- The part is the visible right boot of a 95 g walking tin figure. It covers a steel sole and is fixed to it.
- Datum: middle of the boot on the sole's top face; x outward, y towards the toe.
- Sole: 0.6 mm thick, 18.4 × 37.4 mm, corners 4.2 mm.
- Notches in the sole's edge, cut in to x = ±8.6 mm: two outside at y = ±12.8 mm, 3.2 mm wide; two inside at y = -8.5 and +5.5 mm, 2.2 mm wide.
- The leg rises from the sole between x = -9.2 and -1.2 mm. It is 11.3 mm wide, centred at y = -1.5 mm. The boot goes on from above.
- Whatever lies under the sole carries the figure's weight, 0.93 N.
- Colour goes on after forming; no soldering.
- 50,000 a year.

A boot of 18 × 37 mm leaves the sole showing as a 0.2 mm welt all round. It is drawn from 0.3 mm steel, 7.9 mm high, with 4 mm corners, 2.8 mm round the top edge and walls that lean in 3° to leave the punch. Tin and paint follow.

The leg stands right at the inner edge, beyond the boot's own side. A closed hole is therefore impossible, and the opening runs out through the inner wall. It is 11.5 mm wide, 0.1 mm clear of the leg on each side.

Four tabs pass through the sole's notches and fold under it for 2.2 mm. The outer pair is 3 mm wide and ends 14.3 mm from the middle, just before the corners begin at 14.5 mm, so these tabs fold along a straight line. The figure stands on the folded tabs, which press flat against the sole under his weight.

The part in build123d (millimetres):

```python
"""Boot right."""

from functools import cache
from math import cos, degrees, radians, sin
from build123d import *

TIN = 0.3
LEG_T = 0.6  # legs with their soles
PLAY = 0.1  # each side of the leg in the boot's opening, and of a tab in its notch
TAB_W, TAB_L = 3.0, 2.2
TAB_GAP = 0.04  # spring-back under a folded tab
STEP = TIN + 0.05  # the leg's sheet cover stands out this much on each side of the leg


def polar(radius, angle, centre=(0, 0)):
    return centre[0] + radius * cos(radians(angle)), centre[1] + radius * sin(radians(angle))


LEG_W = 10.6
COVER_X = (2.7, 8.0)
BOOT_L, BOOT_W, BOOT_H, BOOT_CORNER_R, BOOT_EDGE_R = 37.0, 18.0, 7.9, 4.0, 2.8
BOOT_DRAFT, WELT, BOOT_AHEAD = 3, 0.2, 1.5
BOOT_TAB_Y, INSTEP_TAB_Y, INSTEP_TAB_W = 12.8, 7.0, 2.0


def strip(moves, thick, start=(0, 0), heading=0):
    """Edge view of a bent strip. A move is a straight length, or (mean radius, angle) of a bend, to the left if positive."""
    sides = []
    for side in (thick / 2, -thick / 2):
        here, way, edges = polar(side, heading + 90, start), heading, []
        for move in moves:
            if isinstance(move, tuple):
                turn = 90 if move[1] > 0 else -90
                radius = move[0] - side * turn / 90
                centre = polar(radius, way + turn, here)
                middle, there = (polar(radius, way - turn + move[1] * part, centre) for part in (0.5, 1))
                edges.append(Edge.make_three_point_arc(here, middle, there))
                way += move[1]
            else:
                there = polar(move, way, here)
                edges.append(Edge.make_line(here, there))
            here = there
        sides.append(edges)
    left, right = sides
    ends = [Edge.make_line(left[0] @ 0, right[0] @ 0), Edge.make_line(left[-1] @ 1, right[-1] @ 1)]
    face = Face(Wire([ends[0], *right, ends[1], *left]))
    return face if face.normal_at().Z > 0 else -face


def run_of(moves):
    return sum(m[0] * radians(abs(m[1])) if isinstance(m, tuple) else m for m in moves)


def along_rim(section, width, radius=None):
    """Carries a section (X outward, Y along the wall) for width along a rim that is straight or has that radius."""
    with BuildPart() as piece:
        if radius:
            axis, angle = Axis((-radius, 0, 0), (0, 1, 0)), degrees(width / radius)
            revolve(section.rotate(axis, -angle / 2), axis, angle)
        else:
            extrude(section, width / 2, both=True)
    return piece.part


def tab(moves, thick, width, folded=True, radius=None):
    """A round-ended tab that leaves the wall -thick < X < 0 along +Y; straight until it is folded."""
    corner = min(0.48 * width, 0.9 * moves[-1])
    moves = moves if folded else [run_of(moves)]
    heading = 90 + sum(m[1] for m in moves if isinstance(m, tuple))
    section = strip(moves, thick, (-thick / 2, 0), 90)
    way = Vector(polar(1, heading))
    one, other = section.vertices().sort_by(Axis((0, 0, 0), way))[-2:]
    with BuildPart() as piece:
        add(along_rim(section, width, radius))
        with BuildSketch(Plane((Vector(one) + Vector(other)) / 2 - way * corner, x_dir=way, z_dir=Vector(polar(1, heading + 90)))):
            Rectangle(corner + 1, 2 * width, align=(Align.MIN, Align.CENTER))
            RectangleRounded(2 * corner + 0.06, 1.08 * width, corner, mode=Mode.SUBTRACT)
        extrude(amount=2, both=True, mode=Mode.SUBTRACT)
    return piece.part


def fold_over(sheet, thick, way=1, length=TAB_L):
    """Moves of a tab that passes a sheet and is laid flat on its far face."""
    return [sheet + TAB_GAP - thick / 2, (thick, 90 * way), length]


BOOT_X = WELT + BOOT_W / 2
BOOT_TABS = [(side, y, width) for way in (1, -1)  # side, place from the boot's middle, width
             for side, y, width in ((1, way * BOOT_TAB_Y, TAB_W), (-1, BOOT_AHEAD + way * INSTEP_TAB_Y, INSTEP_TAB_W))]


@cache
def boot_form(inset):
    with BuildPart() as form:
        with BuildSketch():
            RectangleRounded(BOOT_W - 2 * inset, BOOT_L - 2 * inset, BOOT_CORNER_R - inset)
        extrude(amount=BOOT_H - inset, taper=BOOT_DRAFT)
        fillet(form.faces().sort_by(Axis.Z)[-1].edges(), BOOT_EDGE_R - inset)
    return form.part


def boot_notch():
    with BuildSketch() as notch:
        with Locations((-BOOT_X, BOOT_AHEAD)):
            RectangleRounded(2 * (COVER_X[1] + PLAY), LEG_W + 2 * (STEP + PLAY), 0.4)
    return notch.sketch


def boot_seat(side, y):
    return Plane((side * BOOT_W / 2, y, 0), x_dir=(side, 0, 0), z_dir=(0, side, 0))


def make_boot_left(folded=True):
    with BuildPart() as boot:
        add(boot_form(0))
        add(boot_form(TIN), mode=Mode.SUBTRACT)
        extrude(boot_notch(), BOOT_H + 1, both=True, mode=Mode.SUBTRACT)
        for side, y, width in BOOT_TABS:
            with Locations(boot_seat(side, y)):
                add(tab(fold_over(LEG_T, TIN), TIN, width, folded))
    return boot.part


folded = True

result = mirror(make_boot_left(folded), Plane.XZ)
```
